Inside the torso of a small indoor robot camera, this part holds the motor that turns the head, steadies the turning hub and floors the room in which 13 wires wind. Measured from the pan axis and up from the motor's face, it meets a motor collar 8 mm across and 1.5 high, motor screws at (-6.5, ±15.5), two torso bosses of 5.8 mm ending at height 8.5 at (-27, 14.5) and (27, -14.5), an 8 mm hub reaching down to 1.7, and a turning skirt 49.9 mm across that ends at 20, with a stop lug outside it at 22.1. The leads, bundles 2.2 and 1.8 mm thick, rise at radii of 11.6 and 14.2 mm, 80 degrees clockwise from +x, and need tying there; the hub pushes sideways with up to 50 N, the torso is 65 by 59 mm inside, though above 14.5 the arms' sockets and stubs reach in to x = ±27.5 about y = 0, and two ribs at the back reach in to y = 28, and 60,000 are needed a year.

One ABS moulding does all three jobs, drawn straight up and down without slides. A 1.8 mm plate carries a central sleeve that hangs toward the motor. Its lower end, bored 8.06, centres the collar; above that it opens to 8.2 and becomes the hub's bearing, with 0.1 mm play a side. Motor and hub so share one axis. At 50 N on about 8 x 6 mm between the lead-ins the pressure is 1.0 MPa, which greased ABS bears.

Two bosses reach down to the motor's ears. Two shallow cups, 2 mm high, slip over the torso's bosses and locate the deck before its screws go in.

A rim 13 mm high closes the wire room. It overlaps the turning skirt by 1.5 mm, with about 0.8 mm between them, which keeps the bundled leads in, and it ends 0.6 mm below the stop lug. The leads pass a 13 x 7.5 mm opening with rounded corners, beside a 3 mm post for the tie.

The part in build123d (millimetres):

```python
"""Motor deck. Floor of the room in which the leads wind. One sleeve centres the motor's collar and the turning hub; two cups locate it on the torso's bosses.
X and Y run from the pan axis, Z from the ground under the robot: the motor's face lies at Z = 65.5."""

import math
from build123d import *

def polar(radius, degrees):
    return radius * math.cos(math.radians(degrees)), radius * math.sin(math.radians(degrees))


WALL = 1.8
DRAFT = 0.5
ROOT_R = 0.5
CORNER_R = 0.9
PLAY = 0.2
SMALL, LARGE = 2.2, 2.9  # tapping screws
PILOT, CLEAR, BOSS = {SMALL: 1.7, LARGE: 2.3}, {SMALL: 2.4, LARGE: 3.2}, {SMALL: 4.4, LARGE: 5.8}
SHORT = 6.5
HUB_D = 8
DECK_Z = 74
DECK_D = 54
DECK_RIM = 13
DECK_CUP = 2
LEAD_ANGLE = -80
TIE_R = 18.6
TIE_POST_D = 3
TIE_Z = 68
DECK_BOSSES = [(-27, 14.5), (27, -14.5)]
PAN_MOTOR_Z = 65.5
CAN_OFFSET = 6.5
EAR_SPAN = 31
COLLAR_D = 8
COLLAR_H = 1.5
MOTOR_EARS = [(-EAR_SPAN / 2, CAN_OFFSET), (EAR_SPAN / 2, CAN_OFFSET)]


def slope(degrees):
    return math.tan(math.radians(degrees))


def oblong(x0, x1, y0, y1, radius=0):
    with BuildSketch() as sketch:
        with Locations(((x0 + x1) / 2, (y0 + y1) / 2)):
            Rectangle(x1 - x0, y1 - y0)
        if radius:
            fillet(sketch.vertices(), radius)
    return sketch.sketch


def peg(at, d, z0, z1, angle=DRAFT):
    """A round boss or pin that is d across at its tip z1 and grows toward its root z0."""
    plane, length = Plane((*at, z0), z_dir=(0, 0, z1 - z0)), abs(z1 - z0)
    return Solid.make_cone(d / 2 + length * slope(angle), d / 2, length, plane) if angle else Solid.make_cylinder(d / 2, length, plane)


def bore(at, d, z0, z1):
    return peg(at, d, z0, z1, 0)


def boss(at, d, wall, tip):
    """A peg that stands on a wall with a rounded foot."""
    r, length = d / 2, abs(tip - wall)
    root = r + length * slope(DRAFT)
    with BuildPart() as stem:
        with BuildSketch(Plane.XZ) as section:
            Polygon((0, -0.1), (root + ROOT_R + 0.02, -0.1), (root + ROOT_R + 0.02, 0), (root, 0), (r, length), (0, length), align=None)
            fillet(section.vertices().sort_by_distance((root, 0, 0))[0], ROOT_R)
        revolve()
    return Plane((*at, wall), z_dir=(0, 0, tip - wall)) * stem.part


def pilot(at, screw, mouth, floor, relief=0):
    """The cored hole for a tapping screw, with its lead-in."""
    d, lead = PILOT[screw] + relief, math.copysign(0.3, floor - mouth)
    tip = d + 0.1 - 2 * abs(floor - mouth) * slope(DRAFT)
    return peg(at, tip, mouth, floor).fuse(peg(at, d, mouth, mouth + lead, 45))


PAN_MOTOR = Pos(0, 0, PAN_MOTOR_Z) * Rot(0, 0, 90)


def hub_bearing():
    """The greased bearing of the turning hub, which takes side loads off the motor's shaft."""
    return peg((0, 0), HUB_D + PLAY, DECK_Z, PAN_MOTOR_Z + COLLAR_H).fuse(peg((0, 0), HUB_D + PLAY, DECK_Z, DECK_Z - 0.6, 45))


under, mouth, cup_d = DECK_Z - WALL, PAN_MOTOR_Z + PLAY, BOSS[LARGE] + 2.5
with BuildPart() as deck:
    with BuildSketch(Plane.XY.offset(under)):
        Circle(DECK_D / 2 - 0.5)
        for x, y in DECK_BOSSES:
            SlotCenterPoint((x * 0.9, y * 0.9), (x, y), cup_d + 0.3)
        with Locations(DECK_BOSSES):
            Circle(CLEAR[LARGE] / 2, mode=Mode.SUBTRACT)
        add(oblong(-2, 11, -16, -8.5, 3), mode=Mode.SUBTRACT)
    extrude(amount=WALL)
    with BuildPart():
        add([peg((0, 0), DECK_D - 0.3, under, DECK_Z + DECK_RIM, 1), *[peg(at, cup_d, DECK_Z, DECK_Z + DECK_CUP) for at in DECK_BOSSES]])
        add(peg((0, 0), DECK_D - 3, DECK_Z + DECK_RIM, under, 1), mode=Mode.SUBTRACT)
    fillet(deck.edges().filter_by(GeomType.CIRCLE).filter_by_position(Axis.Z, DECK_Z - 0.01, DECK_Z + 0.01).sort_by(SortBy.LENGTH)[-1], CORNER_R)
    for at in DECK_BOSSES:
        add([peg(at, BOSS[LARGE] + 0.1, DECK_Z + DECK_CUP, DECK_Z), peg(at, BOSS[LARGE], DECK_Z + DECK_CUP, DECK_Z + DECK_CUP - 0.5, 45)], mode=Mode.SUBTRACT)
    add(boss((0, 0), HUB_D + 2 * WALL, under, mouth))
    add([hub_bearing(), bore((0, 0), COLLAR_D + 0.06, mouth, under), peg((0, 0), COLLAR_D, mouth, mouth + 0.35, 45)], mode=Mode.SUBTRACT)
    for at in MOTOR_EARS:
        add(PAN_MOTOR * boss(at, BOSS[LARGE], under - PAN_MOTOR_Z, 0))
        add(PAN_MOTOR * pilot(at, LARGE, 0, SHORT + 0.6), mode=Mode.SUBTRACT)
    add(boss(polar(TIE_R, LEAD_ANGLE), TIE_POST_D, under, TIE_Z - 1.5))

result = deck.part
```
